The upper cover of a crop-spraying drone's hub keeps spray, rain and hose water off the electronics and stands in the sun all season. Heights count from the plane of the six arm axes, which leave the centre every 60 degrees. Each arm wears a rubber grommet with a 52.4 mm neck, its 5.5 mm groove starting 151 mm from the centre. The cover's rim closes on a foam seal 1.7 mm above the plane, about 156 mm out at the arms and 152 mm between them. Four M3 standoffs, 4.2 mm across, end at height 53, at x ±84, y ±48 mm. Electronics reach height 46 in the middle and 41 near the edge, up to 134 mm out. Keep the top below 90 mm. Yearly need: 300.

Sun and chemicals point to ASA. At 300 a year I vacuum form it over a raised tool, since an injection mould this size would cost far more than the parts. The sheet starts at 3 mm and ends as a wall of about 2 mm.

Forming wants draft and soft edges. The twelve side faces lean in by nearly 4 degrees, then break at about 43 degrees toward the roof, and every outside edge has a 6 mm radius so that the sheet does not thin to nothing there. The roof lies at 56 mm, so its inside, at 54 mm, leaves 1 mm for a washer on each standoff and clears the tallest box by at least 8 mm. A faceted crest rises to 74 mm.

The arm ports are cut after forming as 52 mm arcs, open at the rim, so the cover drops straight over the grommets. Four 3.4 mm holes take the screws. A bare standoff bears on a ring of only 4.8 mm² round its hole, and an M3 screw at 0.3 N m, some 500 N, presses that ring with about 105 MPa, where ASA yields near 45 MPa. So a stainless steel washer 9 mm across and 1 mm thick lies between each standoff and the roof, which brings the pressure down to about 9 MPa. The four washers are glued to the roof with epoxy, so that none drops among the electronics when the cover comes off.

The model, in CadQuery:

```python
"""Canopy."""

from math import cos, radians, sin
import cadquery as cq

ARMS = 6
ARM_STEP = 360 // ARMS
CLEAR = {3: 3.4, 4: 4.5, 5: 5.5}   # clearance holes, ISO 273
HUB_FLAT, HUB_SIDE = 156, 152      # centre to the port faces, and to the faces between them
SHELL_WALL, SHELL_EDGE = 2, 6
SEAM = 1.7                         # the rim stands this far above the plane of the arm axes
CANOPY_TOP = 56                    # its inside lies 1 mm above the standoffs, for a washer on each
CREST_TOP = 74
CANOPY_RINGS = ((5.5, -8), (8, 30), (22, 45), (48, CANOPY_TOP - SHELL_EDGE))      # inset and height, to the centre of the edge radius
CREST_FOOT = ((14, -100), (52, -25), (52, 78), (30, 104))                         # half outline of the raised crest
CREST_RIDGE = ((26, 0), (30, 74))
CREST_FOOT_Z = 44
PORT_D = 52
CANOPY_POSTS = [(x, y) for x in (-84, 84) for y in (-48, 48)]


def mirrored(half):
    """A closed outline from its right half."""
    return [*half, *((-x, y) for x, y in reversed(half))]


def faceted(facets, radius):
    """Flat facets with rounded edges, standing `radius` outside the given corners."""
    faces = [cq.Face.makeFromWires(cq.Wire.makePolygon([cq.Vector(*p) for p in facet], close=True)) for facet in facets]
    core = cq.Solid.makeSolid(cq.Shell.makeShell(faces))
    skin = core.shell(None, radius)
    outside = max(skin.Shells(), key=lambda s: s.Area())
    return cq.Workplane(obj=cq.Solid.makeSolid(outside))


def hub_half_flat(inset):
    return (HUB_SIDE - inset - (HUB_FLAT - inset) * cos(radians(30))) / sin(radians(30))


def hub_outline(inset):
    """The hub's twelve corners, set in from the rim."""
    x, half = HUB_FLAT - inset, hub_half_flat(inset)
    corners = []
    for k in range(ARMS):
        c, s = cos(radians(k * ARM_STEP)), sin(radians(k * ARM_STEP))
        corners += [(x * c - y * s, x * s + y * c) for y in (-half, half)]
    return corners


def hub_facets():
    rings = [[(x, y, z) for x, y in hub_outline(inset)] for inset, z in CANOPY_RINGS]
    sides = [
        (low[i - 1], low[i], high[i], high[i - 1])
        for low, high in zip(rings, rings[1:])
        for i in range(2 * ARMS)
    ]
    return [rings[0], rings[-1], *sides]


def crest_facets():
    foot = [(x, y, CREST_FOOT_Z) for x, y in mirrored(CREST_FOOT)]
    ridge = [(x, y, CREST_TOP - SHELL_EDGE) for x, y in mirrored(CREST_RIDGE)]
    facets = [
        foot,
        ridge,
        (foot[-1], foot[0], ridge[0], ridge[-1]),   # front
        (foot[3], foot[4], ridge[2], ridge[1]),     # back
    ]
    # right flank, then left
    for f, r in ((foot, ridge), (foot[::-1], ridge[::-1])):
        facets += [(f[0], f[1], r[0]), (f[1], r[1], r[0]), (f[1], f[2], r[1]), (f[2], f[3], r[1])]
    return facets


def canopy_body(wall=0):
    hub = faceted(hub_facets(), SHELL_EDGE - wall)
    return hub.union(faceted(crest_facets(), SHELL_EDGE - wall))


canopy = canopy_body().cut(canopy_body(SHELL_WALL))

# open below the seam
canopy = canopy.cut(
    cq.Workplane(origin=(0, 0, SEAM - 40)).box(400, 400, 40, centered=(True, True, False))
)

# arm ports
port = cq.Workplane("YZ", origin=(HUB_FLAT - 15, 0, 0)).circle(PORT_D / 2).extrude(20)
for k in range(ARMS):
    canopy = canopy.cut(port.rotate((0, 0, 0), (0, 0, 1), k * ARM_STEP))

# screw holes over the posts
canopy = canopy.cut(
    cq.Workplane().pushPoints(CANOPY_POSTS).circle(CLEAR[3] / 2).extrude(CREST_TOP)
)

result = canopy
```
